Wheel for the third stage of a small reversing servo drive, fixed on a hardened steel pinion that turns on a pin.

- Seat: the pinion's stub is 3.2 mm long with 14 involute teeth, module 0.4, 20°, shift +0.4, 0.015 mm thinner than standard, turned down to 5.9 mm across. Their roots are 4.9 mm across. A shoulder below stops the wheel.
- Mesh: a glass-filled nylon pinion drives it, with 11 teeth, module 0.4, shift +0.4. Its teeth are 0.04 mm thicker than standard. Its axis is 9.6 mm away, and its teeth cover the whole length of the stub.
- A shaft 6.7 mm across stands 11.2 mm away on the other side.
- Torque is 0.15 N m at stall and a third of that for good, at 200 rpm, in grease.
- The wheel must not slip, and pressing it on must not squeeze the pinion's bore.
- 100,000 a year are needed.

At 9.6 mm and module 0.4 the pair has 48 teeth, so the wheel gets 37. The nylon pinion is the weak partner, at 22 N a tooth. Brass has strength to spare, so the wheel gives up tooth thickness: it is thinned by 0.1 mm, which leaves 0.06 mm of backlash with the thickened nylon teeth.

Free-cutting brass turns and hobs cleanly. The blank is a plain disc 3.2 mm thick, the full length of the stub. A shift of -0.4 keeps the standard centres and holds the diameter to 15.28 mm, 0.2 mm clear of the neighbouring shaft.

The hole is drilled to 5.3 mm and broached to the form of the stub's teeth, 0.02 mm tight on flanks and tips. Torque goes through the teeth, so the grip only has to stop rattle. The drilled size stays clear of the stub's roots. The teeth are hobbed on the finished hole, so they run true to it.

The model, in build123d:

```python
"""Gear 3 wheel."""

import math
from build123d import *

LEAD_IN = 0.2
SHIFT, PRESSURE_ANGLE, ROOT_FILLET = 0.4, 20, 0.35  # the fillet is a share of the module
WHEEL_3 = (0.4, 37, -SHIFT, 0.1)
PINION_3 = (0.4, 14, SHIFT, 0.015)
WHEEL_3_H = 3.2
STUB_D, STUB_ROOT_D, STUB_GRIP = 5.9, 5.3, 0.02  # the steel pinion's teeth run on, turned down, as a spline in the brass wheel


def level(z):
    return Plane.XY.offset(z)


def tip_d(gear):
    module, count, shift, _ = gear
    return module * (count + 2 + 2 * shift)


def teeth(z, gear, thinner=0, deeper=0):
    """An involute spur gear with rounded roots, and one tooth on +x."""
    module, count, shift, thinning = gear
    alpha = math.radians(PRESSURE_ANGLE)
    pitch_r, tip_r = module * count / 2, tip_d(gear) / 2
    base_r, root_r = pitch_r * math.cos(alpha), tip_r - 2.25 * module - deeper
    involute = lambda a: math.tan(a) - a
    at_pitch = (module * (math.pi / 2 + 2 * shift * math.tan(alpha)) - thinning - thinner) / (2 * pitch_r)
    half = lambda r: at_pitch + involute(alpha) - involute(math.acos(min(base_r / r, 1)))
    polar = lambda r, a: (r * math.cos(a), r * math.sin(a))
    fillet_r = ROOT_FILLET * module
    fillet_angle = math.asin(fillet_r / (root_r + fillet_r))
    neck_r = (root_r + fillet_r) * math.cos(fillet_angle)
    foot_r = base_r if base_r > neck_r + 0.1 * module else neck_r
    toe = half(foot_r) + fillet_angle
    flank = (foot_r, (foot_r + tip_r) / 2, tip_r)
    step = 2 * math.pi / count
    with BuildLine() as tooth:
        for s in (-1, 1):
            ThreePointArc(*(polar(r, s * half(r)) for r in flank))
            if foot_r > neck_r:
                Line(polar(neck_r, s * half(foot_r)), polar(foot_r, s * half(foot_r)))
            RadiusArc(polar(neck_r, s * half(foot_r)), polar(root_r, s * toe), s * fillet_r)
        ThreePointArc(*(polar(tip_r, s * half(tip_r)) for s in (-1, 0, 1)))
        ThreePointArc(polar(root_r, toe), polar(root_r, step / 2), polar(root_r, step - toe))
    with BuildSketch(level(z)) as outline:
        add(Face(Wire([edge.rotate(Axis.Z, 360 * k / count) for k in range(count) for edge in tooth.edges()])))
    return outline.sketch


def stub_hole(z):
    """The splined hole in the wheel of gear 3, tight on flanks and tips of the pinion's stub."""
    with BuildSketch(level(z)) as outline:
        add(teeth(0, PINION_3, STUB_GRIP), rotation=180 / PINION_3[1])
        Circle((STUB_D - STUB_GRIP) / 2, mode=Mode.INTERSECT)
        Circle(STUB_ROOT_D / 2)
    return outline.sketch


def section(*points):
    """Half of a round piece as (radius, height), to revolve about z."""
    with BuildSketch(Plane.XZ) as outline:
        Polygon(*points, align=None)
    return outline.sketch


def bore(x, y, mouth, end, d, lead=LEAD_IN):
    """A hole from height mouth to height end, with a lead-in at its mouth."""
    way = math.copysign(1, end - mouth)
    with BuildPart() as hole:
        revolve(section((0, mouth), (d / 2 + lead, mouth), (d / 2, mouth + way * lead), (d / 2, end), (0, end)), Axis.Z)
    return hole.part.translate((x, y, 0))


with BuildPart() as wheel:
    extrude(teeth(0, WHEEL_3), WHEEL_3_H)
    add(bore(0, 0, 0, WHEEL_3_H, STUB_ROOT_D), mode=Mode.SUBTRACT)
    extrude(stub_hole(0), WHEEL_3_H, mode=Mode.SUBTRACT)

result = wheel.part
```
